This cover closes the gear room of a model servo, holds the upper ends of its axes and mounts the whole servo. 20,000 a year.

Heights are from the joint with the gear deck, lengths from the output axis. The case is 40.3 x 20.2, its middle at 10.0.
- Mounting plate: top face at 0.6, opening 41.5 x 20.7, 4.4 grommets on 48 x 10 about the case's middle.
- Output: a 6 x 10 x 3 bearing from 9.15 to 12.15, loaded with 132 N; a 5.9 shaft passes out, and its spline starts at 13.4.
- Two bushes, 4.0 across, from 8.7 to 11.5, at 10.8 and 19.2.
- A 16.8 wheel at 0, up to 5.9, and a 13.6 wheel at 10.8, from 6.2 to 8.4.
- A 2 mm pin on the output wheel, at radius 5.4 and up to 8.6, must be stopped 95° either side of the lead end. It pushes with 219 N.
- Four M2 screws come up 6.5 past the joint, at ±17.6, ±7.55 from the middle.
- Four deck lips, 1.0 high and 0.96 in from the case's outside, locate the cover.
- A label, 16.2 x 10.8 and 0.15 thick, lies flush in the roof, its middle at 16.2.

The cover combines a thin shell, mounting tabs and precise seats, so I mould it in PA6-GF30 with side walls of 1.1 and a roof of 1.2 on the shoulders, 1.1 on the raised part and 0.95 under the label. The bearing and bush seats, shaft hole and register are then milled in one set-up, which keeps them true to each other.

The bearing's outer ring is pressed into a 9.98 seat with 1.4 of wall round it. The bushes press into 3.96 seats. A rib ties the three bosses together.

Two lugs stop the pin. Each has a round cradle that meets it over about 1.35 x 2.3, so the pressure is 219 / (1.35 x 2.3) = 71 MPa. They are cored beside the side wall against sink marks.

The tabs are 54.5 overall and 2.3 thick, with a rib on each. Their grommet holes open to the tab ends through 2.6 slots. The screws form their thread in 1.7 pilot holes. The shaft hole is 6.1, which leaves a 0.1 gap against grit.

CAD program (build123d, mm):

```python
"""Top cover. The origin is the middle of the case's bottom face: the joint with the deck is at z = 24.6,
the output axis at x = -10, and the lead end toward -X."""

import functools
import math
from collections import namedtuple
from build123d import *

ON_BASE = (Align.CENTER, Align.CENTER, Align.MIN)
CASE_L, CASE_W, CASE_H, CASE_R = 40.3, 20.2, 37.2, 1.0
UPPER_SEAM = 21.2
COVER_SEAM = 24.6
SEAM_EDGE = 0.15
DRAFT = 0.6
LEAD_IN = 0.3
INSIDE_R = 0.3
LIP_PLAY = 0.1
REGISTER_INSET = 0.95
REGISTER_H = 1.0
REGISTER_END, REGISTER_R = 3.6, 1.5  # a rebate runs out this far from a screw, with this radius
SCREW_X, SCREW_Y = 17.6, 7.55
SCREW_L = 30.0
SCREW_PILOT = 1.7
SCREW_BOSS_R = 2.0
CORNERS = [(sx, sy) for sx in (-1, 1) for sy in (-1, 1)]
SCREWS = [(sx * SCREW_X, sy * SCREW_Y) for sx, sy in CORNERS]
Teeth = namedtuple("Teeth", "module count shift thinning coat", defaults=[0])
SHIFT = 0.4  # in modules, as is a tooth's thinning, which gives the backlash: with the bores' play, 0.6 degrees at the output
ANODISE = 0.025  # by which hard anodising thickens an aluminium tooth
OUTPUT_CENTRES = 10.8  # of the last stage, which the output wheel's shift spreads


def centres(a, b):
    return a.module * (a.count + b.count) / 2


MOTOR_TEETH, WHEEL_1 = Teeth(0.3, 10, SHIFT, 0.05), Teeth(0.3, 46, -SHIFT, 0.12, ANODISE)  # module 0.3 is the finest hob
WHEEL_3 = Teeth(0.3, 44, -SHIFT, 0.04)


def tip_r(teeth):
    return teeth.module * (teeth.count / 2 + 1 + teeth.shift)


OUTPUT_X = -10.0
CENTRE_X = OUTPUT_X + OUTPUT_CENTRES
MOTOR_X = CENTRE_X + centres(MOTOR_TEETH, WHEEL_1)  # the outer pin stands over the motor
PIN_D = 2.0
END_PLAY, GEAR_EDGE = 0.05, 0.1
WHEEL_3_Z = 30.8
COVER_BUSH_Z = 33.3
BUSH_D = 4.0
BUSH_SEAT = 3.96
COVER_BUSH_H = 2.8
Bearing = namedtuple("Bearing", "bore outside width shielded")
UPPER_BEARING = Bearing(6, 10, 3, True)
RING = 0.55
UPPER_BEARING_Z = 33.7
COVER_PRESS = 0.02
RING_RELIEF = 0.2  # keeps a shoulder off the bearing's other ring
STOP_PIN_R = 5.4
STOP_ANGLE = 95
COVER_WALL, ROOF_WALL = 1.1, 1.2
SHOULDER_NEAR, SHOULDER_PEAK, SHOULDER_FAR, COVER_EDGE = 32.8, 35.3, 32.6, 0.4
ROOF_FROM, ROOF_TO, ROOF_W, ROOF_R, ROOF_LEAN = -5.4, 15.1, 13.0, 1.5, 20
BOSS_D, BOSS_TOP, BOSS_LEAN, DISC_D, DISC_H, SHAFT_HOLE = 14.4, 37.7, 12, 11.0, 0.3, 6.1
LABEL_X, LABEL_L, LABEL_W, LABEL_R, LABEL_T = 6.2, 16.2, 10.8, 0.8, 0.15
TAB_L, TAB_Z, TAB_T, TAB_R, TAB_EDGE = 54.5, 25.2, 2.3, 1.3, 0.3
MOUNT_X, MOUNT_Y, MOUNT_D, MOUNT_SLOT = 48.0, 10.0, 4.4, 2.6  # standard servo mount, 48 x 10
TAB_RIB_W, TAB_RIB_H, TAB_RIB_LAND = 1.4, 2.2, 1.8
FOOT_BLEND = 0.4  # where roof and boss rise out of the shoulders
BOSS_UNDERSIDE, BEARING_WALL, BUSH_WALL = UPPER_BEARING_Z - RING_RELIEF, 1.4, 1.1
STOP_LUG_T, STOP_LUG_Y, STOP_LUG_Z, STOP_CORE_Y, STOP_CRADLE = 3.9, 4.6, 30.9, 7.4, 0.6  # they bear the stall's 219 N
GEAR_ROOM = 0.3
COVER_CEILING, UPPER_SEAT_TOP = COVER_BUSH_Z + COVER_BUSH_H, UPPER_BEARING_Z + UPPER_BEARING.width + END_PLAY
RECESS_H = 1.1


def case_outline(inset=0.0, radius=CASE_R):
    with BuildSketch() as outline:
        RectangleRounded(CASE_L - 2 * inset, CASE_W - 2 * inset, radius)
    return outline.sketch


def corner_pads(reach, radius=None, corners=CORNERS):
    """The corners of the case, to reach past each screw's axis."""
    side = 8.0
    with BuildSketch() as pads:
        with Locations([(sx * (SCREW_X - reach + side / 2), sy * (SCREW_Y - reach + side / 2)) for sx, sy in corners]):
            RectangleRounded(side, side, radius or reach)
    return pads.sketch


def room_outline(length, width, reach, radius=None):
    """The inside of a case piece, between its walls and its screw bosses."""
    with BuildSketch() as room:
        Rectangle(length, width)
        add(corner_pads(reach, radius), mode=Mode.SUBTRACT)
        fillet([v for v in room.vertices() if math.isclose(abs(v.X), length / 2) or math.isclose(abs(v.Y), width / 2)], INSIDE_R)
    return room.sketch


def drafted(sketch, z0, z1, angle=DRAFT):
    """A prism from z0 to z1 that narrows toward z1."""
    with BuildPart() as prism:
        with BuildSketch(Plane.XY.offset(z0)) as base:
            add(sketch)
        extrude(base.sketch, amount=z1 - z0)
        if angle:
            walls = prism.faces().filter_by(lambda face: abs(face.normal_at().Z) < 0.5)
            draft(walls, Plane((0, 0, z0), z_dir=(0, 0, z1 - z0)), angle)
    return prism.part


def post(x, y, d, z0, z1, angle=DRAFT):
    """A round boss or core pin, d across at z0, that narrows toward z1."""
    end = d / 2 - abs(z1 - z0) * math.tan(math.radians(angle))
    with BuildPart() as boss:
        with Locations((x, y, min(z0, z1))):
            if angle:
                Cone(*((d / 2, end) if z1 > z0 else (end, d / 2)), abs(z1 - z0), align=ON_BASE)
            else:
                Cylinder(d / 2, abs(z1 - z0), align=ON_BASE)
    return boss.part


def turned(profile, axis=Axis.Z):
    """A solid of revolution from (radius, z) corners, or (x, radius) corners about X."""
    with BuildPart() as solid:
        with BuildSketch(Plane.XZ):
            Polygon(*profile, align=None)
        revolve(axis=axis)
    return solid.part


def polar(r, angle):
    return r * math.cos(angle), r * math.sin(angle)


def gable(drop=0.0):
    """All that lies under the top cover's two sloping shoulders."""
    end = CASE_L / 2
    with BuildPart() as under:
        with BuildSketch(Plane.XZ):
            Polygon((-end, UPPER_SEAM), (end, UPPER_SEAM), (end, SHOULDER_FAR - drop), (OUTPUT_X, SHOULDER_PEAK - drop), (-end, SHOULDER_NEAR - drop), align=None)
        extrude(amount=CASE_W, both=True)
    return under.part


def roof_block(inset, z0, z1):
    """The raised roof over the gears, or with an inset the room in it."""
    with BuildPart() as roof:
        for z in (z0, z1):
            grow = (CASE_H - z) * math.tan(math.radians(ROOF_LEAN)) - inset
            with BuildSketch(Plane.XY.offset(z)):
                with Locations(((ROOF_FROM + ROOF_TO) / 2, 0)):
                    RectangleRounded(ROOF_TO - ROOF_FROM + 2 * grow, ROOF_W + 2 * grow, ROOF_R)
        loft(ruled=True)
    return roof.part


def register_runs():
    """The middle lines of the cover's four rebates, each from end to end."""
    x, y = CASE_L / 2 - REGISTER_INSET - REGISTER_R, CASE_W / 2 - REGISTER_INSET - REGISTER_R
    long, short = SCREW_X - REGISTER_END, SCREW_Y - REGISTER_END
    return [((-long, -y), (long, -y)), ((x, -short), (x, short)), ((long, y), (-long, y)), ((-x, short), (-x, -short))]


@functools.cache
def top_cover_room(stock=0.0):
    """The gear room, with everything that hangs into it left standing. As moulded, its seats have stock."""
    seat, relief = (UPPER_BEARING.outside - COVER_PRESS) / 2, UPPER_BEARING.outside / 2 - RING - RING_RELIEF
    stop_x, stop_y = polar(STOP_PIN_R, math.radians(180 - STOP_ANGLE))
    lug_x = OUTPUT_X + stop_x + PIN_D / 2 - STOP_CRADLE + STOP_LUG_T / 2
    with BuildSketch() as stop_lugs:  # cored beside the wall, against sink marks
        for width, y, mode in ((STOP_LUG_T, STOP_LUG_Y, Mode.ADD), (STOP_LUG_T - 2 * COVER_WALL, STOP_CORE_Y, Mode.SUBTRACT)):
            with Locations([(lug_x, s * (y + CASE_W / 4)) for s in (-1, 1)]):
                Rectangle(width, CASE_W / 2, mode=mode)
    with BuildPart() as room:
        add(gable(ROOF_WALL))
        add(roof_block(ROOF_WALL, WHEEL_3_Z, COVER_CEILING))
        # room for wheel 3 and for the stop pin's sweep
        add(post(CENTRE_X, 0, 2 * (tip_r(WHEEL_3) + GEAR_ROOM), WHEEL_3_Z, COVER_BUSH_Z))
        add(post(OUTPUT_X, 0, 2 * (STOP_PIN_R + PIN_D / 2 + GEAR_ROOM), WHEEL_3_Z, BOSS_UNDERSIDE))
        add(drafted(room_outline(CASE_L - 2 * COVER_WALL, CASE_W - 2 * COVER_WALL, SCREW_BOSS_R), COVER_SEAM, CASE_H), mode=Mode.INTERSECT)
        # bearing housing, bush bosses and the rib that ties them
        add(post(OUTPUT_X, 0, UPPER_BEARING.outside + 2 * BEARING_WALL, CASE_H, BOSS_UNDERSIDE), mode=Mode.SUBTRACT)
        for x in (CENTRE_X, MOTOR_X):
            add(post(x, 0, BUSH_D + 2 * BUSH_WALL, COVER_CEILING, COVER_BUSH_Z + RING_RELIEF), mode=Mode.SUBTRACT)
        with Locations(((OUTPUT_X + MOTOR_X) / 2, 0, UPPER_BEARING_Z)):
            Box(MOTOR_X - OUTPUT_X, COVER_WALL, CASE_H - UPPER_BEARING_Z, align=ON_BASE, mode=Mode.SUBTRACT)
        # stop lugs, each with a cradle for the pin
        add([drafted(lug, SHOULDER_PEAK, STOP_LUG_Z) for lug in stop_lugs.faces()], mode=Mode.SUBTRACT)
        add([post(OUTPUT_X + stop_x, s * stop_y, PIN_D + 0.05, WHEEL_3_Z, BOSS_UNDERSIDE) for s in (-1, 1)])
        # seats of the bearing and the bushes, and the screws' pilot holes
        floor, mouth, hole = UPPER_SEAT_TOP - stock, seat + GEAR_EDGE, SHAFT_HOLE / 2 - stock
        with Locations((OUTPUT_X, 0)):
            add(turned([(0, WHEEL_3_Z), (mouth + 0.03, WHEEL_3_Z), (mouth, BOSS_UNDERSIDE), (seat - stock, UPPER_BEARING_Z + 2 * stock),
                        (seat - stock, floor), (relief, floor), (relief, UPPER_SEAT_TOP + RING_RELIEF), (hole, UPPER_SEAT_TOP + RING_RELIEF),
                        (hole, BOSS_TOP + DISC_H), (0, BOSS_TOP + DISC_H)]))
        for x in (CENTRE_X, MOTOR_X):
            add(post(x, 0, BUSH_SEAT - 2 * stock, COVER_BUSH_Z, COVER_CEILING - stock, 0))
            add(post(x, 0, BUSH_SEAT + 2 * LEAD_IN, COVER_BUSH_Z + RING_RELIEF, COVER_BUSH_Z + RING_RELIEF + LEAD_IN + stock, 45))
        for x, y in SCREWS:
            add(post(x, y, SCREW_PILOT, COVER_SEAM, RECESS_H + SCREW_L + 0.6, 0))
            add(post(x, y, SCREW_PILOT + 2 * LEAD_IN, COVER_SEAM, COVER_SEAM + LEAD_IN, 45))
        if not stock:
            with BuildSketch(Plane.XY.offset(COVER_SEAM)):
                for start, end in register_runs():
                    SlotCenterPoint((Vector(start) + Vector(end)) / 2, end, 2 * REGISTER_R)
            extrude(amount=REGISTER_H + LIP_PLAY)
    return room.part


stock = 0.0

foot = SHOULDER_FAR - COVER_EDGE  # roof and boss rise out of the shoulders from here
with BuildPart() as roof:
    add(roof_block(0, foot, CASE_H))
    fillet(roof.edges().group_by(Axis.Z)[-1], COVER_EDGE)
with BuildPart() as boss:
    add(post(OUTPUT_X, 0, BOSS_D + 2 * (BOSS_TOP - foot) * math.tan(math.radians(BOSS_LEAN)), foot, BOSS_TOP, BOSS_LEAN))
    fillet(boss.edges().group_by(Axis.Z)[-1], COVER_EDGE)
    add(post(OUTPUT_X, 0, DISC_D, BOSS_TOP, BOSS_TOP + DISC_H, BOSS_LEAN))
with BuildPart() as tabs:  # as wide as the case, each with two open holes and a rib
    with BuildSketch(mode=Mode.PRIVATE) as plate:
        RectangleRounded(TAB_L, CASE_W, TAB_R)
    add(drafted(plate.sketch, TAB_Z, TAB_Z + TAB_T))
    fillet(tabs.edges().group_by(Axis.Z)[-1], TAB_EDGE)
    with BuildSketch(Plane.XY.offset(TAB_Z)):
        with GridLocations(MOUNT_X, MOUNT_Y, 2, 2):
            Circle(MOUNT_D / 2)
        with GridLocations(TAB_L, MOUNT_Y, 2, 2):
            Rectangle(TAB_L - MOUNT_X, MOUNT_SLOT)
    extrude(amount=TAB_T, mode=Mode.SUBTRACT)
    with BuildSketch(Plane.XZ):
        top, end, land = TAB_Z + TAB_T, TAB_L / 2 - 2 * TAB_EDGE, CASE_L / 2 + TAB_RIB_LAND
        Polygon((-end, top), (end, top), (land, top + TAB_RIB_H), (-land, top + TAB_RIB_H), align=None)
    extrude(amount=TAB_RIB_W / 2, both=True)
with BuildPart() as cover:
    add(drafted(case_outline(), TAB_Z, CASE_H))
    add(gable(), mode=Mode.INTERSECT)
    fillet([e for e in cover.edges() if e.bounding_box().min.Z > foot], COVER_EDGE)
    add(roof.part + boss.part)
    fillet(cover.edges(Select.NEW), FOOT_BLEND)
    add(drafted(case_outline(), COVER_SEAM, TAB_Z, 0))
    chamfer(cover.edges().group_by(Axis.Z)[0], SEAM_EDGE)
    add(tabs.part)
    # label recess
    with BuildSketch(Plane.XY.offset(CASE_H)):
        with Locations((LABEL_X, 0)):
            RectangleRounded(LABEL_L + 0.3, LABEL_W + 0.3, LABEL_R)
    extrude(amount=-LABEL_T, mode=Mode.SUBTRACT)
    add(top_cover_room(stock), mode=Mode.SUBTRACT)

result = cover.part
```
